A soft robot finger needs a washable skin that visitors can touch and that grips what the hand picks up. Lengths count down from the finger's root.

- Inside it is a round core, 16.6 mm across, which bends evenly between 18 and 118 mm: 90° inward and 60° outward.
- From 2 to 8 mm the core's upper plug is 17 mm across. The skin starts at 2 mm, where it is stitched to a cuff.
- From 128 mm the tip is a dome, 18 mm across, ending at 149 mm.
- The skin stays on by its own stretch, comes off uncut, and must not hold the finger back.
- The inward side of the tip presses on smooth objects.
- The workshop can't knit, but it can buy knitted tube.
- 25 a year.

At 90° the outside of the bend grows by about 1.57 × 10.5 = 16 mm. Plain tight cloth would resist that, so the skin is ribbed: 22 ribs at 4 mm pitch, about 1 mm deep. Unfolding gives most of that length, and the knit's stretch gives the rest.

Bought knitted tube is set with steam over a ribbed last, which needs no knitting machine. The tube is tied down into the last's grooves with cord, or it would bridge them. Its yarn is polyamide with elastane, which keeps its set in the wash; cotton would lose the ribs. The grooves have a 17 mm bore, so they just clear the core. But the upper plug is 17 mm across too, and the dome 18 mm: at those sizes the skin would have no stretch to stay on by. So the last is 10% smaller at both ends: 15.3 mm in its top groove and 16.2 mm across its tip. The plug and the dome stretch the knit there by 11%, and it grips them. To pass over the dome, the top groove stretches by 18%, which knit with elastane does easily. Two wider bands finish each end of the ribbing.

The tip's back is smooth. Its inward side has 25 small bobbles, 0.55 mm high. Bare, they would grip smooth objects no better than plain knit does. So each bobble has its own thin coat of silicone rubber on its crown, about 0.3 mm, which grips and still lets the knit between them stretch. It is brushed on after the steam set, and stands washing. A raised seam runs over the end, and a flat one crosses the grooves down one side. The cover is drawn unstretched, in a slight outward bend.

The model, in FreeCAD:

```python
"""Finger cover. run is the bend in which it lies. It is drawn unstretched, as it leaves its last: its ends are smaller than the upper plug and the dome, and grip them."""

import FreeCAD as App
import Part
from FreeCAD import Vector
import math

EASE = 13
KNIT, FOLD_R, RIDGE_R, RIDGE_H, SEAM_W = 1, 1.1, 1.7, 0.5, 0.4
FINGER_L = 150
FINGER_RIBS = 22
FINGER_RIB = 4
BEAD = 1
GROOVE_W = 3.7
FINGER_BORE = 17
ROOT_BANDS = (8, 8)
TIP_BANDS = (6, 6)
CUFF_LAP = 2
WORKING_L = FINGER_RIBS * FINGER_RIB + sum(TIP_BANDS)
TOP_BORE, TIP_D = 15.3, 16.2  # inside, 10% smaller than the upper plug and the dome
BOBBLE_R, BOBBLE_H, BOBBLE_PITCH, BOBBLE_ANGLE, BOBBLE_ROWS = 2.4, 0.55, 4.2, 31, 5
PLUG_DROP = 8
CRIMP_L = 10
EASED = (PLUG_DROP + CRIMP_L, WORKING_L, EASE)  # lead, arc, angle

ORIGIN, Y, Z = Vector(0, 0, 0), Vector(0, 1, 0), Vector(0, 0, 1)


def pos(x, y, z):
    return App.Placement(Vector(x, y, z), App.Rotation())


def station(run, s):
    """The section of the finger s from its root: x outward, z back toward the root."""
    lead, arc, angle = run
    if s <= lead:
        return pos(0, 0, -s)
    radius, on_arc = arc / math.radians(angle), min(s - lead, arc)
    turn = App.Placement(ORIGIN, App.Rotation(Y, -angle * on_arc / arc))
    return pos(radius, 0, -lead) * turn * pos(-radius, 0, lead + on_arc - s)


def disc(radius, centre):
    return Part.Face(Part.Wire(Part.makeCircle(radius, centre)))


def finger_groove(grow, bore=FINGER_BORE):
    """Section of the groove between two of a finger's ribs: a hollow between two round shoulders."""
    root, depth, half = bore / 2, (FINGER_BORE - bore) / 2 + BEAD + 0.05, GROOVE_W / 2
    slope, hollow = 2 * math.atan(depth / half), FOLD_R - grow
    shoulder = half / math.sin(slope) - hollow
    turn = (root + FOLD_R - hollow * math.cos(slope), hollow * math.sin(slope))
    outer = root + depth + grow
    floor = Part.Arc(Vector(0, turn[0], -turn[1]), Vector(0, root + grow, 0), Vector(0, turn[0], turn[1])).toShape()
    shoulders = []
    for side in (1, -1):
        middle = Vector(0, outer - shoulder * (1 - math.cos(slope / 2)), side * (half - shoulder * math.sin(slope / 2)))
        shoulders.append(Part.Arc(Vector(0, turn[0], side * turn[1]), middle, Vector(0, outer, side * half)).toShape())
    outside = Part.makePolygon([
        Vector(0, outer, half),
        Vector(0, root + 3 * depth, half),
        Vector(0, root + 3 * depth, -half),
        Vector(0, outer, -half),
    ])
    return Part.Face(Part.Wire([floor, shoulders[0], *outside.Edges, shoulders[1]]))


def fingertip(grow):
    """The fingertip: a smooth back, a raised seam over its end, and a bobbled pad. The bobbles' silicone coats aren't drawn"""
    tip_at = CUFF_LAP + sum(ROOT_BANDS) + FINGER_RIBS * FINGER_RIB + sum(TIP_BANDS)
    r, centre, ridge = TIP_D / 2, tip_at + TIP_D / 2 + KNIT - FINGER_L, TIP_D / 2 + RIDGE_H - RIDGE_R

    end, side = Vector(0, 0, centre - r - grow), Vector(r + grow, 0, centre)
    middle = Vector((r + grow) * math.sqrt(0.5), 0, centre - (r + grow) * math.sqrt(0.5))
    outline = Part.makePolygon([end, ORIGIN, Vector(FINGER_BORE / 2 + grow, 0, 0), Vector(r + grow, 0, -2), side])
    bulb = Part.Face(Part.Wire(outline.Edges + [Part.Arc(side, middle, end).toShape()]))
    form = bulb.rotated(ORIGIN, Z, 45).revolve(ORIGIN, Z, 360)

    seam = disc(RIDGE_R + grow, Vector(0, ridge, centre)).revolve(Vector(0, 0, centre), Vector(-1, 0, 0), 180)
    for y in (ridge, -ridge):
        seam = seam.fuse(Part.makeCylinder(RIDGE_R + grow, -2.5 - centre, Vector(0, y, centre)))
    form = form.fuse(seam)

    bobble = Part.makeSphere(BOBBLE_R + grow)
    for row in range(BOBBLE_ROWS):
        for k in range(-2, 3):
            place = App.Placement(Vector(0, 0, centre + row * BOBBLE_PITCH + 0.5), App.Rotation(Z, k * BOBBLE_ANGLE))
            place = place * pos(BOBBLE_R - BOBBLE_H - r, 0, 0)
            form = form.fuse(bobble.transformed(place.toMatrix()))
    return form


def finger_form(run, grow, past=0):
    pitches = [*ROOT_BANDS, *[FINGER_RIB] * FINGER_RIBS, *TIP_BANDS]
    grooves = [station(run, CUFF_LAP + sum(pitches[:k])) for k in range(len(pitches) + 1)]
    tip = grooves[-1]

    lead, arc, angle = run
    radius = FINGER_BORE / 2 + BEAD + grow
    straight = Part.makeCylinder(radius, lead + past - CUFF_LAP, Vector(0, 0, -lead))
    bend = disc(radius, Vector(0, 0, -lead)).revolve(Vector(arc / math.radians(angle), 0, -lead), Vector(0, -1, 0), angle)
    form = straight.fuse(bend)

    ring = finger_groove(grow).revolve(ORIGIN, Z, 360)
    top_ring = finger_groove(grow, TOP_BORE).revolve(ORIGIN, Z, 360)  # deeper, to grip the upper plug
    seam_w = SEAM_W + 2 * grow
    seamed = ring.cut(Part.makeBox(seam_w, FINGER_BORE, 2 * GROOVE_W, Vector(-seam_w / 2, 0, -GROOVE_W)))  # a seam crosses the grooves down one side
    rings = [top_ring.transformed(grooves[0].toMatrix())]
    rings += [seamed.transformed(place.toMatrix()) for place in grooves[1:-1]]
    rings.append(ring.transformed(tip.toMatrix()))
    form = form.cut(rings)

    return form.fuse(fingertip(grow).transformed(tip.toMatrix()))


run = EASED

cover = finger_form(run, KNIT).cut(finger_form(run, 0, 3))

result = cover
Part.show(result)
```
